Please design the strap that ties the two bars of a portable track together at each end of a section. We need 1,200 a year.

Take the track's centre line and the bars' top face as datum. The bars' inner edges are at ±65 mm, and their wheel grooves begin at ±75 mm. The strap lies on the bars, which are mild steel, and must keep out of the grooves. Where two sections meet, a joiner plate lies below it, level with the bars' top, with M5 threads at ±50 mm. At the track's outer ends an M6 screw comes up from below, on the centre line, into a rubber buffer, 25 mm in diameter and 40 mm high, which stands on the strap. One design must serve both places.

The carriage passes over with parts as low as 5 mm above the bars, so nothing but the buffer may stand higher than that. It runs into the buffer with up to 30 N. The track lies on workshop plate.

This is a flat tie with three holes, so I saw it from 30 x 3 mm mild steel bar, which welds readily to the bars. At 148 mm long it reaches ±74 mm: 9 mm of seat on each bar, and 1 mm short of the groove.

With 3 mm of thickness there are 2 mm left under the passing carriage. The M5 heads therefore can't stand proud, and their 5.5 mm holes at ±50 mm are countersunk to 11.2 mm. The middle hole is a plain 6.6 mm for the buffer's screw.

The buffer is the only real load. 30 N at its top, 40 mm up, twists the strap with 1.2 N m, half to each side. At the countersinks, 600 N mm over (30 − 11.2) × 3² / 3 = 56 mm³ is about 11 MPa, so the thin bar is enough.

CAD program (build123d, mm):

```python
"""End rung."""

from collections import namedtuple
from math import hypot, radians, tan
from build123d import *

DOWN = (0, 0, -1)
SIDES = (-1, 1)
ON_BASE = (Align.CENTER, Align.CENTER, Align.MIN)
PITCH = {3: 0.5, 4: 0.7, 5: 0.8, 6: 1.0, 8: 1.25, 12: 1.5}  # ISO metric; M12 is the gland thread of EN 60423
CLEAR = {3: 3.4, 4: 4.5, 5: 5.5, 6: 6.6, 8: 8.5}
DRILL_POINT = 140
Bore = namedtuple("Bore", "kind at way d depth through sink seat", defaults=(False, 0, None))


def clearance(at, way, screw, depth, **more):
    return Bore("drill", at, way, CLEAR[screw], depth, True, **more)


RUNG_L = 148
RUNG_W = 30
RUNG_T = 3
JOINER_SCREW_X = 50
END_RUNG_HOLES = [clearance((0, 0, RUNG_T), DOWN, 6, RUNG_T), *[clearance((s * JOINER_SCREW_X, 0, RUNG_T), DOWN, 5, RUNG_T, sink=11.2) for s in SIDES]]


def outline(points, plane=Plane.XY):
    return Face(Wire.make_polygon([plane.from_local_coords(p) for p in points]))


def spin(points, plane=Plane.XY, mode=Mode.ADD):
    """Revolves (diameter, z) points about the plane's z axis."""
    points = [p for p, before in zip(points, [points[-1], *points]) if hypot(p[0] - before[0], p[1] - before[1]) > 1e-6]
    return revolve(outline([(d / 2, 0, z) for d, z in points], plane), Axis(plane.origin, plane.z_dir), mode=mode)


def drilled_depth(hole):
    """How deep the drill's full diameter goes: past a blind thread or reamed seat."""
    return hole.depth + (0 if hole.through else {"tap": 1.5 * PITCH.get(hole.d, 0) + 0.1, "ream": 0.6}.get(hole.kind, 0))


def drill_size(hole):
    """The stock drill, in steps of 0.05."""
    return round(20 * (hole.d - {"tap": PITCH.get(hole.d, 0), "ream": 0.2}.get(hole.kind, 0))) / 20


def bore_out(holes):
    cuts = []
    for h in holes:
        core, deep = drill_size(h), drilled_depth(h)
        mouth = [(h.seat[0], 0), h.seat, (h.d, h.seat[1])] if h.seat else [(h.sink, 0), (h.d, (h.sink - h.d) / 2)] if h.sink else [(h.d, 0)]
        point = core / 2 / tan(radians(DRILL_POINT / 2))
        floor = [(0, h.depth)] if h.through or h.kind in ("bore", "mill") else [(core, h.depth), (core, deep), (0, deep + point)]
        cuts.append(spin([(0, 0), *mouth, (h.d, h.depth), *floor], Plane(h.at, z_dir=h.way), Mode.PRIVATE))
    if cuts:
        add(cuts, mode=Mode.SUBTRACT)


holes = END_RUNG_HOLES

with BuildPart() as rung:
    Box(RUNG_L, RUNG_W, RUNG_T, align=ON_BASE)
    bore_out(holes)

result = rung.part
```
